This part ties three soft gripper fingers to a central column. Datum: the column's axis, with z = 0 at its foot.

The column is a 22 mm hexagon with flats facing 0°, 60° and so on, and M3 threads 7 mm deep at 8 mm radius, at 90°, 210° and 330°. Three round holders, 22 mm across, have their top centres at 38.5 mm radius and z = +7.5, at 60°, 180° and 300°. Their lower ends lean outward by 7°. Each has a flat facing the axis, 1.5 mm deep, from 4.5 to 9.5 mm below its top.

A removable half clamp, 12 mm high, presses each holder inward with two M3x16 screws, 22.5 mm to either side and 6.5 mm below the top. Its ears' outer faces lie 4 mm outward of the holder's axis. Each finger gets about 2 N sideways, 92 mm below the holder's top. A 2.6 mm sensor lead crosses the top and needs holding. We need 100 a year.

Three clamp seats tilted to each other, with nut pockets behind them, would take several milling set-ups. At 100 a year I sinter the base from PA12 in one piece.

The hub is 50 mm across and 8.5 mm thick, with 28 mm wide arms. A finger's 2 N × 92 mm = 0.18 N m bends an arm to only about 0.55 MPa. A hexagon socket, 2 mm deep with 0.3 mm play a side, centres and clocks the column, and 4 mm of nylon stays under the M3 heads.

Each seat is half a ring with a 4 mm wall. Its face stops 0.25 mm short of the holder's axis, so the screws can squeeze the holder. A 4.4 mm high key enters the 5 mm flat and fixes height and direction. The ears are 7.75 mm thick, with pockets 5.7 mm across flats that stop the nuts from turning. The lead snaps through a 1.7 mm mouth into a 2.2 mm seat, which grips it.

The model, in build123d:

```python
"""Base. Here z = 0 lies on the column's axis, 100.5 mm below the column's foot."""

import math
from build123d import *

FINGERS = 3
ROOT_R, ROOT_Z, SPLAY = 38.5, 108, 7  # circle and height of the holders' tops, and their lean outward
HOLDER_D = 22
FLAT_S, FLAT_DEPTH = (4.5, 9.5), 1.5  # flat that clocks the holder and sets its height
LEAD_IN = 0.5
CLAMP_D, CLAMP_H, CLAMP_GAP = 30, 12, 0.5  # the screws draw the gap shut, which squeezes the holder
KEY_T, KEY_PLAY = 2, 0.3  # key in the holder's flat
EAR_SPAN = 53
EAR_TOP = 2.5
BASE_EAR = 8
EAR_R, EAR_BLEND, SCREW_Y, SCREW_S = 1, 1.5, 22.5, 6.5
HUB_D, HUB_Z, HUB_T = 50, 94, 8.5
ARM_W, ARM_REACH, ARM_BLEND = 28, 34, 5
M3_CLEAR = 3.4
HEAD_BORE = 6.2
NUT_AF = 5.7
NUT_DEPTH = 2
COLUMN_AF = 22
SOCKET_DEPTH = 2
SOCKET_PLAY = 0.3
COLUMN_Z = HUB_Z + HUB_T - SOCKET_DEPTH
BOLT_R = 8
BOLT_START = 90
BOLT_GRIP = 4
GRIP_AT, GRIP_W, GRIP_L, GRIP_H, GRIP_SEAT, GRIP_MOUTH = (-13, -16.5, HUB_Z + HUB_T + 2.3), 6, 3, 4.4, 2.2, 1.7  # the lead's clip on the base
DOWN = (Align.CENTER, Align.CENTER, Align.MAX)
ROOTS = [Rot(0, 0, 360 / FINGERS * k) * Pos(-ROOT_R, 0, ROOT_Z) * Rot(0, SPLAY, 0) for k in range(FINGERS)]


def clamp_half(side, ear):
    """Half a clamp ring with its two ears: side 1 lies toward the middle of the hand."""
    with BuildPart() as half:
        Cylinder(CLAMP_D / 2, CLAMP_H, align=DOWN)
        with BuildSketch(Plane.YZ):
            with Locations((0, -(EAR_TOP + CLAMP_H) / 2)):
                RectangleRounded(EAR_SPAN, CLAMP_H - EAR_TOP, EAR_R)
        extrude(amount=side * ear)
        split(bisect_by=Plane.YZ.offset(side * CLAMP_GAP / 2), keep=Keep.TOP if side > 0 else Keep.BOTTOM)
        upright = half.edges().filter_by(Axis.Z).filter_by_position(Axis.Y, -CLAMP_D / 2, CLAMP_D / 2)
        fillet(upright.filter_by(lambda e: abs(e.center().X - side * ear) < 0.01), EAR_BLEND)
        with Locations((0, SCREW_Y, -SCREW_S), (0, -SCREW_Y, -SCREW_S)):
            Cylinder(M3_CLEAR / 2, CLAMP_D, rotation=(0, 90, 0), mode=Mode.SUBTRACT)
    return half.part


def clamp_seat():
    radius = HOLDER_D / 2
    with BuildPart() as seat:
        with BuildSketch(Plane.XZ):
            mouth = radius + LEAD_IN
            Polygon((0, -2 * CLAMP_H), (mouth, -2 * CLAMP_H), (mouth, -CLAMP_H), (radius, LEAD_IN - CLAMP_H), (radius, -LEAD_IN), (mouth, 0), (0, 0), align=None)
        revolve(axis=Axis.Z)
    return seat.part


half, seat = clamp_half(1, BASE_EAR), clamp_seat()
with BuildPart() as base:
    with BuildSketch(Plane.XY.offset(HUB_Z)) as hub:
        Circle(HUB_D / 2)
        with PolarLocations(0, FINGERS, 180):
            Rectangle(ARM_REACH, ARM_W, align=(Align.MIN, Align.CENTER))
        fillet(hub.vertices().filter_by(lambda v: math.hypot(v.X, v.Y) < HUB_D / 2 + 0.1), ARM_BLEND)
    extrude(amount=HUB_T)
    chamfer(base.edges().group_by(Axis.Z)[0], LEAD_IN)
    with Locations(*ROOTS):
        add(half)
        add(seat, mode=Mode.SUBTRACT)
        with Locations((HOLDER_D / 2 - FLAT_DEPTH + KEY_PLAY, 0, -sum(FLAT_S) / 2)):
            Box(KEY_T, HOLDER_D / 2, FLAT_S[1] - FLAT_S[0] - 2 * KEY_PLAY, align=(Align.MIN, Align.CENTER, Align.CENTER))
    with BuildSketch(*[Plane(root * Pos(BASE_EAR, y, -SCREW_S) * Rot(0, 90, 0)) for root in ROOTS for y in (SCREW_Y, -SCREW_Y)]):
        RegularPolygon(NUT_AF / 2, 6, major_radius=False, rotation=30)  # nut traps
    extrude(amount=-NUT_DEPTH, mode=Mode.SUBTRACT)
    with BuildSketch(Plane.XY.offset(COLUMN_Z)):  # socket that centres and clocks the column
        RegularPolygon(COLUMN_AF / 2 + SOCKET_PLAY, 6, major_radius=False, rotation=30)
    extrude(amount=SOCKET_DEPTH, mode=Mode.SUBTRACT)
    with Locations(Plane((0, 0, HUB_Z), x_dir=(1, 0, 0), z_dir=(0, 0, -1))):
        with PolarLocations(BOLT_R, 3, -BOLT_START):
            CounterBoreHole(M3_CLEAR / 2, HEAD_BORE / 2, COLUMN_Z - HUB_Z - BOLT_GRIP)
    with BuildSketch(Plane.YZ.offset(GRIP_AT[0])):
        with Locations((GRIP_AT[1], HUB_Z + HUB_T)):
            Rectangle(GRIP_W, GRIP_H, align=(Align.CENTER, Align.MIN))
        with Locations((GRIP_AT[1], GRIP_AT[2])):
            Circle(GRIP_SEAT / 2, mode=Mode.SUBTRACT)
            Rectangle(GRIP_MOUTH, GRIP_H, align=(Align.CENTER, Align.MIN), mode=Mode.SUBTRACT)
        with Locations((GRIP_AT[1], HUB_Z + HUB_T + GRIP_H)):  # lead-in
            RegularPolygon(GRIP_MOUTH, 4, mode=Mode.SUBTRACT)
    extrude(amount=GRIP_L / 2, both=True)

result = base.part
```
